- Cools six power transistors or diodes in a power supply. The same piece serves two places: 4,000 a year.
- Datum: middle of the lower edge of the device face; x along it, y away from the devices, z up from the board side.
- Devices: 5 mm thick on a 0.5 mm pad, M3 x 10 screws at z 18.2, x -50 to 50 in steps of 20. A sensor has an M3 screw at x 0, z 38.2.
- Board: two M3 screws from below at x ±65, y 3.
- On top: M3 screws at x ±50, y 3 hold a 1 mm sheet; with their heads they take 3.4 mm. The case cover is at z 70.8.
- Earth wire: M3 screw in the end at x -70, y 3, z 55.
- Heat: 100 W. Air: 2.6 l/s at 35 °C, blown along x.
- The device face may reach 90 °C.

The air alone warms by about 33 K on its way, 17 K on average, which leaves some 38 K between metal and air. That calls for a lot of surface, so I choose an extrusion in aluminium 6063-T6 with fins along the air.

Fourteen fins, 1.4 mm thick and 24 mm long at 5 mm pitch, give 14 x 2 x 24 x 140 = 94,000 mm². The air passes the 3.6 mm gaps at 2.3 m/s, a laminar flow that gives about 30 W/m²K, so they need 35 K. The face then runs at 35 + 17 + 35 = 87 °C on average, and some 3 K hotter where the air leaves. The devices sit low on it: some 70 W climb the 6 mm wall to the upper fins and lose 10 K on the way, so the metal at the devices is some 5 K hotter than the average. That makes 95 °C: as drawn, the heat sink misses the limit of 90 °C by 5 K. The fins must stand closer: 17 in the same height, 1.2 mm thick at 4 mm pitch, with a gap still centred on each device and sensor screw. They give 17 x 2 x 24 x 140 = 114,000 mm² at about 36 W/m²K and need 24 K instead of 35, which brings the hottest spot to some 84 °C. This is an estimate. A heat run must confirm it, and show that 2.6 l/s still pass the narrower gaps, before the extrusion is ordered. The height comes to 66.4 mm, which leaves 1 mm under the cover after sheet and screw heads.

The wall is 6 mm thick. The device screws use 4.5 mm of it, and the threads in its edges and end keep 1.5 mm of metal on each side. Device and sensor holes fall midway between two fins, so the drill runs out into a 3.6 mm gap.

Lengths are sawn, then drilled and tapped in a jig.

The part in CadQuery (millimetres):

```python
"""Heat sink."""

import cadquery as cq

COOLER_L, COOLER_W, COOLER_WALL, FIN_T, FIN_PITCH, FINS = 140, 30, 6, 1.4, 5, 14
COOLER_H = (FINS - 1) * FIN_PITCH + FIN_T
COOLER_FEET, COOLER_TOPS = ([(x, COOLER_WALL / 2) for x in (-half, half)] for half in (65, 50))
COOLER_TAP, BOND_Z = 9, 55
DEVICE_X = [20 * i - 50 for i in range(6)]
DEVICE_Z, SENSOR_Z = (n * FIN_PITCH + FIN_T / 2 for n in (3.5, 7.5))
FLANK = cq.Workplane("YZ", origin=(-COOLER_L / 2, 0, 0))

# wall and fins
sink = (
    FLANK.rect(COOLER_WALL, COOLER_H, centered=False)
    .extrude(COOLER_L)
    .pushPoints([(0, i * FIN_PITCH) for i in range(FINS)])
    .rect(COOLER_W, FIN_T, centered=False)
    .extrude(COOLER_L)
)
sink = sink.edges("|X").filter(lambda e: abs(e.Center().y - COOLER_WALL) < 1e-3).fillet(1.5)
sink = sink.edges("|X and >Y").fillet(0.6)

# screws of the devices and the sensor
sink = (
    sink.copyWorkplane(cq.Workplane("XZ"))
    .pushPoints([(x, DEVICE_Z) for x in DEVICE_X] + [(0, SENSOR_Z)])
    .hole(3)
)

# Blind threads for the board, the sheet on top and the earth wire.
sink = (
    sink.copyWorkplane(cq.Workplane("XY"))
    .pushPoints(COOLER_FEET)
    .circle(3 / 2)
    .cutBlind(COOLER_TAP)
    .copyWorkplane(cq.Workplane("XY", origin=(0, 0, COOLER_H)))
    .pushPoints(COOLER_TOPS)
    .hole(3, COOLER_TAP)
    .copyWorkplane(FLANK)
    .pushPoints([(COOLER_WALL / 2, BOND_Z)])  # the earth screw in the end of a heat sink
    .circle(3 / 2)
    .cutBlind(COOLER_TAP)
)

result = sink
```
